The tank of a spraying drone rests on two supports, one on each side, carried by the legs. Datum: the underside of the tank's ledge, on the tank's centreline; x outward, z up.

- The ledge runs outward from x = 139 to the flank. A 6 mm radius fills its inner corner, so it is flat only from x = 144.5; its outer edge is rounded to 11 mm. It has M5 threads at (155, ±80). The tank can be 1% off size.
- Two leg clamps, at y = ±65, offer flat faces toward the tank. The faces lean 20°, top inward. Each has M4 threads at ±13 mm in y, at x = 180.4, z = 29.6.
- Only 4 mm lies between these faces and the tank's flank, which is parallel to them.
- Load on each support: 115 N at rest, 345 N in a hard landing.
- One of the two also carries a compass, 22 x 22 mm, stuck underneath at (163, 57). Keep it free of magnetic material.
- Pesticides and rinse water.
- 1,200 a year.

Ledge and clamp faces need two flats at an angle, so this is one bend in sheet. I use 5052-H32, which bends well, resists corrosion and is non-magnetic. It is laser-cut, bent, countersunk and anodised.

The 4 mm gap sets the thickness: 3 mm leaves 1 mm to the tank, and countersunk M4 heads keep it free.

The shelf is 200 mm long, so it spans both clamps. A window 80 mm wide runs across the bend and saves weight, with a 16 mm rail left along each edge. The bend keeps 120 mm of metal, with a modulus of 180 mm³. If the landing load sits on the inner edge, 41 mm from the bend, the stress is 345 x 41 / 180 = 79 MPa.

The tank's screws pass through 9 x 5.8 mm slots that point at the tank's middle. They take a tank 1% large or small and keep it centred. The 1 mm gap allows only about 0.6% over size, though, so the flanks of a larger tank would press on the shelves. At 1% each flank comes out by 187 x 0.01 x cos 20° = 1.8 mm, 0.8 mm too far. I therefore ask the tank's designer to move each flank in by 1 mm, which makes the gap 2 mm and leaves 0.2 mm on such a tank. The ledge's face carries the weight, not these screws.

The shelf's inner edge is at x = 147, clear of the radius in the ledge's corner. That radius ends at x = 144.5, and at 144.5 x 1.01 = 145.9 on a tank 1% large, which leaves 1.1 mm. An edge at x = 143 would run into it by 0.2 mm, and by 0.8 mm on the large tank, which would then stand on that edge.

The model, in CadQuery:

```python
"""Tank shelf. Hangs from two leg clamps and reaches under the tank's ledge."""

import math
import cadquery as cq

CLEAR = {3: 3.4, 4: 4.5, 5: 5.5, 6: 6.6}
SKID_X = 284
FOAM_D = 34
SKID_Z = FOAM_D / 2
LEG_Y = 65
LEG_LEAN = 20
SIN_LEAN, COS_LEAN = math.sin(math.radians(LEG_LEAN)), math.cos(math.radians(LEG_LEAN))
COLLAR_Z = 268  # tank clamps
CLAMP_AT = (COLLAR_Z - SKID_Z) / COS_LEAN
LEG_CLAMP_R = 13
LEG_CLAMP_SCREW_Y = 13
SHELF_T, SHELF_L, SHELF_RISE, SHELF_EDGE_X, SHELF_BEND_R = 3, 200, 10, 147, 4  # SHELF_RISE: above the clamps' screws; SHELF_EDGE_X: clear of the radius in the ledge's corner
SHELF_WINDOW, SHELF_RAIL = 80, 16  # the window runs across the bend, and leaves a rail on each side
TANK_Z = 330
TANK_SLOT = (9, 5.8)  # each points at the middle of its pattern: the tank stays centred, and may come out or grow 1% off size
LEDGE_Z = -96
LEDGE_SCREWS = [(x, y) for x in (155, -155) for y in (-80, 80)]


def tan(degrees):
    return math.tan(math.radians(degrees))


def rounded(width, length, corner):
    return cq.Sketch().rect(width, length).vertices().fillet(corner).reset()


def tank_slots(places, middle=(0, 0)):
    """Slots for screws that go into the tank; it shrinks and grows along them."""
    slots = cq.Workplane("XY")
    for x, y in places:
        slots = slots.moveTo(x, y).slot2D(*TANK_SLOT, math.degrees(math.atan2(y - middle[1], x - middle[0])))
    return slots


def leg(side, y, s):
    """A leg's frame at s above the skid's axis: Z up the leg, X outward."""
    return (
        cq.Location((side * SKID_X, y, SKID_Z))
        * cq.Location((0, 0, 0), (0, 0, 1), 0 if side > 0 else 180)
        * cq.Location((0, 0, 0), (0, 1, 0), -LEG_LEAN)
        * cq.Location((0, 0, s))
    )


SHELF_CLAMP_HOLES = [(y + dy, 0) for y in (-LEG_Y, LEG_Y) for dy in (-LEG_CLAMP_SCREW_Y, LEG_CLAMP_SCREW_Y)]
SINK_D = 9  # for ISO 10642 M4
SHELF_Z = TANK_Z + LEDGE_Z
SHELF_WEB = cq.Plane(
    origin=(cq.Location((0, 0, -SHELF_Z)) * leg(1, 0, CLAMP_AT) * cq.Location((-LEG_CLAMP_R - SHELF_T, 0, 0))).toTuple()[0],
    xDir=(0, -1, 0),
    normal=(-COS_LEAN, 0, -SIN_LEAN),
)
SHELF_WEB_H = SHELF_WEB.origin.z / COS_LEAN  # along the web, from the inside corner to the screws
SHELF_KNEE_X = SHELF_WEB.origin.x + SHELF_WEB_H * SIN_LEAN
SHELF_HOLES = [at for at in LEDGE_SCREWS if at[0] > 0]

t, top = SHELF_T, SHELF_WEB.toWorldCoords((0, SHELF_RISE, 0))
back, heel_x = top - SHELF_WEB.zDir * t, SHELF_KNEE_X + t / tan((90 - LEG_LEAN) / 2)

shelf = (
    cq.Workplane("XZ")
    .polyline([(SHELF_EDGE_X, 0), (SHELF_EDGE_X, -t), (heel_x, -t), (back.x, back.z), (top.x, top.z), (SHELF_KNEE_X, 0)])
    .close()
    .extrude(SHELF_L / 2, both=True)
    .edges(cq.selectors.NearestToPointSelector((SHELF_KNEE_X, 0, 0)))
    .fillet(SHELF_BEND_R)
    .edges(cq.selectors.NearestToPointSelector((heel_x, 0, -t)))
    .fillet(SHELF_BEND_R + t)
    .edges()
    .filter(lambda e: abs(e.Length() - t) < 0.01)
    .fillet(5)
)

shelf_window = (
    cq.Workplane("XY", origin=(heel_x, 0, 0))
    .placeSketch(rounded(2 * (heel_x - SHELF_EDGE_X - SHELF_RAIL), SHELF_WINDOW, 6))
    .extrude(t, both=True)
)
web_window = (
    cq.Workplane(SHELF_WEB)
    .workplane(offset=t)
    .center(0, SHELF_RISE - SHELF_RAIL - SHELF_WEB_H)
    .placeSketch(rounded(SHELF_WINDOW, 2 * SHELF_WEB_H, 6))
    .extrude(-3 * t)
)

result = (
    shelf.cut(shelf_window)
    .cut(web_window)
    .cut(tank_slots(SHELF_HOLES).extrude(-t))
    .copyWorkplane(cq.Workplane(SHELF_WEB))
    .pushPoints(SHELF_CLAMP_HOLES)
    .cskHole(CLEAR[4], SINK_D, 90)
)
```
